Two identical small plates on each robot carry its technical data, one on the cast base and one on the end of the connector box. That makes 400 a year.

The base offers the smaller place: a painted, flat iron face 131 mm wide and 91 mm high, leaning back 1.5°. The box offers a painted sheet-steel end 175 mm wide and 180 mm high. That sheet is 2 mm thick and must stay sealed.

The plates see spilled product and frequent wiping with wet cloths. People brush past them. They carry no load, and their text must stay readable for the machine's life.

One size has to suit both places, so the base's face sets it: 130 x 76 mm. The plate is 1 mm stainless steel 304, which stands wet cloths without paint.

It has no holes. Screws or rivets would pierce the sealed box, so the plate is glued at both places, and its whole back serves as the joint. Both faces are flat, so it needs no bend.

The outline is laser-cut with 4 mm corner radii, which don't catch a cloth. Tumbling takes the burr off all edges at once, which is cheaper than chamfering such small pieces one by one.

After tumbling, the text is etched about 0.1 mm deep into the front and filled flush with black enamel. Ink printed on the bare steel would wear off under the cloths, and leave a blank plate. Etched text stays readable even where they wear the enamel away. The model leaves the text out, and the etcher works from an artwork of the data.

The model, in CadQuery:

```python
"""Data plate."""

import cadquery as cq

DATA_PLATE = (130, 76, 1)

thick = DATA_PLATE[2]

# its text is etched 0.1 deep and filled flush after tumbling, from an artwork, and isn't drawn
result = cq.Workplane("XY").rect(*DATA_PLATE[:2]).extrude(thick).edges("|Z").fillet(4)
```
